- Cools two solid-state drives, 16 W together, in 35 °C air, and carries a fan.
- Datum: middle of its flat underside; X lengthwise.
- Heat enters through 12 mm square pads at X −24.8, −2.8 and 19.2, Y ±11.25 mm.
- Four 3 mm screw shanks at X ±53, Y ±25.5 mm. Their 7.2 mm heads start 7.55 mm up. Under each, a 5.1 mm spring (8.5 mm free, 2.8 N/mm) presses the sink with 7 to 9 N. The shanks widen to 3.7 mm at 2.25 mm up; the sink must be free to rise 0.3 mm.
- Fan: 36 mm across, 7.1 mm high. M1.6 screws reach 1.6 mm below its base, at (−17.5, 0) and (9.5, ±11.4) mm from its axis. Its lead ends 19.6 mm from the axis, toward +X, at the sink's end.
- Room: X −61 to 58.5, Y ±28.57 mm, 8.87 mm high.
- One machining set-up.
- 20,000 a year.

The springs and screws settle the plate. At 1.9 mm thick it leaves each spring 5.65 mm long, which gives 8 N, and it can rise 0.35 mm before the shanks' step stops it.

The sink is extruded 6063 aluminium, 115 x 57 x 8.8 mm, sawn, milled from above in one set-up and anodised. Ten fins at 3.5 mm pitch taper from 1.5 to 1.1 mm, so the channels are 2.4 mm wide at the mouth and 6.9 mm deep, which an extrusion die can stand. The outer two fins carry lips and end at Y ±19.8 mm, 2.1 mm short of the screw heads.

The fan sits in a pocket 41.6 mm across, 2.8 mm clear of its blades. The 1.7 mm floor brings the fan flush with the fins and keeps its screws from breaking through. With the axis at X 37.8 mm, the lead ends at the sink's edge. Beside the pocket the lips are cut away, so none hangs without its fin. Where the pocket breaks out at the +X end, it alone would leave a stub of each fin at Y ±8.75 mm, only 0.5 to 1.2 mm long and 6.9 mm tall, which a push of about 5 N bends toward the blades. So both stubs are milled off down to the plate in the same set-up, from X 55.5 mm to the end and out to Y ±10.5 mm, the middle of the next channel.

Eight curved cross-cuts, 2 mm wide and 5 mm deep, restart the air's boundary layer.

CAD program (FreeCAD, mm):

```python
"""Heat sink."""

from math import sin, sqrt, tan

import FreeCAD as App
import Part
from FreeCAD import Vector

SINK_L = 115
SINK_W = 57
SINK_H = 8.8
PLATE_T = 1.9
FINS, FIN_PITCH, FIN_TIP, FIN_ROOT, ROOT_R, TIP_R = 10, 3.5, 1.1, 1.5, 0.9, 0.3
LIP_KNEE, LIP_Y, LIP_Z, LIP_END, LIP_T = 16.9, 19.8, 5.8, 4.7, 1
CUTS, CUT_X, CUT_PITCH, CUT_R, CUT_W, CUT_DEPTH = 8, -50.5, 8.55, 27.5, 2, 5
POCKET_X, POCKET_D, POCKET_Z, LIP_GAP = 37.8, 41.6, 1.7, 26.4
STUB_X, STUB_Y = 55.5, 10.5  # from here to the end, and this far out, the fins' stubs are milled off
CLAMP_DX, CLAMP_DY, CLAMP_HOLE = 106, 51, 3.4
FAN_HOLES, FAN_THREAD = [(-17.5, 0), (9.5, 11.4), (9.5, -11.4)], 1.6


def rounded(corners):
    """A face from corners (x, y, radius)."""
    points = [Vector(x, y, 0) for x, y, radius in corners]
    arcs = []
    for i, (x, y, radius) in enumerate(corners):
        point = points[i]
        back = (points[i - 1] - point).normalize()
        ahead = (points[(i + 1) % len(points)] - point).normalize()
        half_angle = back.getAngle(ahead) / 2
        setback = radius / tan(half_angle)
        middle = (back + ahead).normalize() * (radius / sin(half_angle) - radius)
        arcs.append((point + back * setback, point + middle, point + ahead * setback))
    edges = []
    for i, (start, middle, end) in enumerate(arcs):
        edges.append(Part.LineSegment(arcs[i - 1][2], start).toShape())
        edges.append(Part.Arc(start, middle, end).toShape())
    return Part.Face(Part.Wire(edges))


def sink_section():
    """The extruded profile: round-bottomed channels, and a lip on each outer fin."""
    half = []
    for k in range(FINS // 2):
        y = (k + 0.5) * FIN_PITCH
        half += [(y - FIN_ROOT / 2, PLATE_T, ROOT_R), (y - FIN_TIP / 2, SINK_H, TIP_R), (y + FIN_TIP / 2, SINK_H, TIP_R), (y + FIN_ROOT / 2, PLATE_T, ROOT_R)]
    half[-2:] = [(LIP_KNEE, SINK_H, TIP_R), (LIP_Y, LIP_Z, TIP_R), (LIP_Y, LIP_END, 0.4), (LIP_Y - LIP_T, LIP_END, 0.4), (LIP_Y - LIP_T, LIP_Z - 0.4, TIP_R),
                 (y + 0.65, SINK_H - 0.9, 0.4), (y + FIN_ROOT / 2, PLATE_T, 0.5), (SINK_W / 2, PLATE_T, 0.2), (SINK_W / 2, 0, 0.2)]
    return rounded([(-y, z, r) for y, z, r in half] + half[::-1])


# One curved cut across the fins
cut_end = CUT_R / 2
outer_y = sqrt((CUT_R + CUT_W / 2) ** 2 - cut_end ** 2)
inner_y = sqrt((CUT_R - CUT_W / 2) ** 2 - cut_end ** 2)
outer_start, outer_end = Vector(cut_end, -outer_y, SINK_H), Vector(cut_end, outer_y, SINK_H)
inner_start, inner_end = Vector(cut_end, inner_y, SINK_H), Vector(cut_end, -inner_y, SINK_H)
cross_cut = Part.Face(Part.Wire([
    Part.Arc(outer_start, Vector(-CUT_W / 2, 0, SINK_H), outer_end).toShape(),
    Part.LineSegment(outer_end, inner_start).toShape(),
    Part.Arc(inner_start, Vector(CUT_W / 2, 0, SINK_H), inner_end).toShape(),
    Part.LineSegment(inner_end, outer_start).toShape(),
])).extrude(Vector(0, 0, -CUT_DEPTH))

lip_gap = Part.makeBox(LIP_GAP, SINK_W, SINK_H, Vector(POCKET_X - LIP_GAP / 2, -SINK_W / 2, PLATE_T))
pocket = Part.makeCylinder(POCKET_D / 2, SINK_H, Vector(POCKET_X, 0, POCKET_Z))
stub_cut = Part.makeBox(SINK_L, 2 * STUB_Y, SINK_H, Vector(STUB_X, -STUB_Y, PLATE_T))
fan_holes = [Part.makeCylinder(FAN_THREAD / 2, SINK_H, Vector(POCKET_X + x, y, 0)) for x, y in FAN_HOLES]
clamp_holes = [
    Part.makeCylinder(CLAMP_HOLE / 2, SINK_H, Vector(x, y, 0))
    for x in (-CLAMP_DX / 2, CLAMP_DX / 2)
    for y in (-CLAMP_DY / 2, CLAMP_DY / 2)
]

section = sink_section()
# Stand the profile up: its x along Y, its y along Z
section.Placement = App.Placement(Vector(-SINK_L / 2, 0, 0), App.Rotation(Vector(1, 1, 1), 120))
sink = section.extrude(Vector(SINK_L, 0, 0))
for tool in [lip_gap, pocket, stub_cut] + fan_holes + clamp_holes:
    sink = sink.cut(tool)
for k in range(CUTS):
    sink = sink.cut(cross_cut.translated(Vector(CUT_X + k * CUT_PITCH, 0, 0)))

result = sink.removeSplitter()
Part.show(result)
```
